This part guides a mower's clutch lever and holds it engaged; 200 a year, outdoors. From the lever's pivot axis and the middle of its 10 mm rod, the rod swings 43° forward and back and rocks 13° to the right about a point 16 mm up, a spring returning it; the lever's hub starts 15 mm to the left and turns on a pin with an M8 end. The gate stands on a fender 50 mm below the pivot, against two tabs whose outer faces lie 67 mm behind and 114 mm ahead, each with two M8 holes 22 mm apart, centred 10.5 mm right and 5 mm below, and it anchors an M8 cable adjuster in front, 3 mm right and 32 mm up; the cable pulls the rod forward with 360 N, 41 mm up the rod.

One strip of 3 mm S235, laser cut and folded, makes the guide, both legs and the pivot's ear, so their positions don't depend on welding.

The top plate lies 50 mm above the pivot. Its slot is 108 mm long for the full swing and 22 mm wide, room for the rod to rock clear. On the left edge a ramp leads back to a catch 8 mm deep. Pulled back, the rod rides over the ramp and springs in behind the catch.

The cable's moment is 360 N × 30 mm = 10.8 N m. At the catch, 60 mm along the rod, that is about 180 N, pushing forward and up at 43° close to the slot's end, where the sheet is well supported.

A 36 mm wide ear folds down beside the hub for the pin. The front leg also takes the cable adjuster, so the cable's reaction stays within the part. Both legs taper to 32 mm at the fender.

The ear's top 20 mm is 124 mm wide, centred on the pivot, so that its fold runs about 8 mm past both ends of the slot. An ear 36 mm wide right to the top would hang from a strip only 7 mm wide between the slot and the plate's edge, and that is too weak. While the hand pulls the lever in, the pin takes about 320 N, 48 mm below the plate; some 3.9 N m of that moment would bend the strip just ahead of the ear, or 370 MPa against S235's yield of 235 MPa. The wide top stands upright beside the strip: with a section modulus of 3 × 20² / 6 = 200 mm³, it would take even the whole 15.4 N m at 77 MPa.

The model, in CadQuery:

```python
"""Lever gate. A slot for the clutch lever. Pulled back, the rod rides over a ramp and springs in behind the catch, which holds the clutch in.

Drawn where it stands on the mower: x runs to the right, y forward, z up. The lever's pivot axis lies at y = 255, z = 480, and the middle of its rod at x = 364."""

from math import cos, hypot, radians, tan
import cadquery as cq

FENDER_TOP = 430
TAB_HOLE = 45
M8_HOLE = 9
GATE_X, GATE_Y, GATE_TOP, GATE_SHEET, GATE_FOOT, GATE_BOLT_PITCH = (352, 397), (185, 372), 530, 3, 32, 22
LEVER_PIVOT, LEVER_ROD, LEVER_LEAN, LEVER_X, LEVER_ROCK, LEVER_CATCH = (255, 480), 10, 43, 364, 13, 8
ROCK_RADIUS = 16
GATE_EAR_X, GATE_MIDDLE = GATE_X[0] - GATE_SHEET, sum(GATE_X) / 2
SIDES = (-1, 1)


def rod_front(z, lean):
    """The y of the lever rod's front at height z when it leans forward so far."""
    return LEVER_PIVOT[0] + (z - LEVER_PIVOT[1]) * tan(radians(lean)) + LEVER_ROD / 2 / cos(radians(lean))


GATE_CABLE = (LEVER_X + 3, 512)


def rod_flank(z):
    """The x of the lever rod's right flank at height z when it leans back and is rocked out of its notch."""
    slope = tan(radians(LEVER_ROCK)) / cos(radians(LEVER_LEAN))
    return LEVER_X + (z - LEVER_PIVOT[1] - ROCK_RADIUS * cos(radians(LEVER_LEAN))) * slope + LEVER_ROD / 2 * hypot(1, slope)


GATE_HOLES = [(GATE_MIDDLE + s * GATE_BOLT_PITCH / 2, FENDER_TOP + TAB_HOLE) for s in SIDES]

(left, right), (rear, front), (y, z) = GATE_X, GATE_Y, LEVER_PIVOT
catch, end, near, far = rod_front(GATE_TOP - GATE_SHEET, -LEVER_LEAN), rod_front(GATE_TOP, LEVER_LEAN), LEVER_X - LEVER_ROD / 2, rod_flank(GATE_TOP)
start, tip, bend = 2 * y - end - 1, near + LEVER_CATCH, GATE_TOP - 2 * GATE_SHEET
inner, outer = GATE_SHEET, 2 * GATE_SHEET  # bend radii

part = (
    cq.Workplane("YZ", origin=(left, 0, 0))
    .moveTo(front, FENDER_TOP)
    .lineTo(front, bend)
    .tangentArcPoint((-outer, outer))
    .lineTo(rear + outer, GATE_TOP)
    .tangentArcPoint((-outer, -outer))
    .lineTo(rear, FENDER_TOP)
    .lineTo(rear + GATE_SHEET, FENDER_TOP)
    .lineTo(rear + GATE_SHEET, bend)
    .tangentArcPoint((inner, inner))
    .lineTo(front - outer, GATE_TOP - GATE_SHEET)
    .tangentArcPoint((inner, -inner))
    .lineTo(front - GATE_SHEET, FENDER_TOP)
    .close()
    .extrude(right - left)
)
for s, x in zip(SIDES, GATE_X):
    corner = [(x, FENDER_TOP + TAB_HOLE + 10), (GATE_MIDDLE + s * GATE_FOOT / 2, FENDER_TOP), (x, FENDER_TOP)]
    part = part.cut(cq.Workplane("XZ").polyline(corner).close().extrude(-front))

# The ear's top runs past both ends of the slot, and stiffens the narrow strip beside it
ear_top = (
    cq.Workplane("XZ", origin=(0, y, 0))
    .moveTo(left + 1, GATE_TOP)
    .lineTo(GATE_EAR_X - GATE_SHEET + outer, GATE_TOP)
    .tangentArcPoint((-outer, -outer))
    .lineTo(GATE_EAR_X - GATE_SHEET, GATE_TOP - 20)
    .lineTo(GATE_EAR_X, GATE_TOP - 20)
    .lineTo(GATE_EAR_X, bend)
    .tangentArcPoint((inner, inner))
    .lineTo(left + 1, GATE_TOP - GATE_SHEET)
    .close()
    .extrude(62, both=True)
)
ear = (
    cq.Workplane("XY")
    .box(GATE_SHEET, 36, GATE_TOP - 10 - (z - 20), centered=False)
    .translate((GATE_EAR_X - GATE_SHEET, y - 18, z - 20))
)
part = part.union(ear_top).union(ear)

corners = [(near, start, 2), (far, start, 2), (far, end, 2), (near, end, 2), (near, catch + 32, 10), (tip, catch + 5, 2), (tip, catch, 0), (near, catch, 1)]
slot = cq.Workplane("XY", origin=(0, 0, bend)).polyline([c[:2] for c in corners]).close().extrude(10)
for cx, cy, radius in corners:
    if radius:
        slot = slot.edges(cq.selectors.NearestToPointSelector((cx, cy, bend + 5))).fillet(radius)
part = part.cut(slot)

rear_view = cq.Workplane("XZ", origin=(0, front + 1, 0))
part = (
    part
    .cut(rear_view.pushPoints(GATE_HOLES).circle(M8_HOLE / 2).extrude(front + 1))
    .cut(rear_view.pushPoints([GATE_CABLE]).circle(M8_HOLE / 2).extrude(11))
    .cut(cq.Workplane("YZ").pushPoints([LEVER_PIVOT]).circle(8.5 / 2).extrude(left))
)

result = part
```
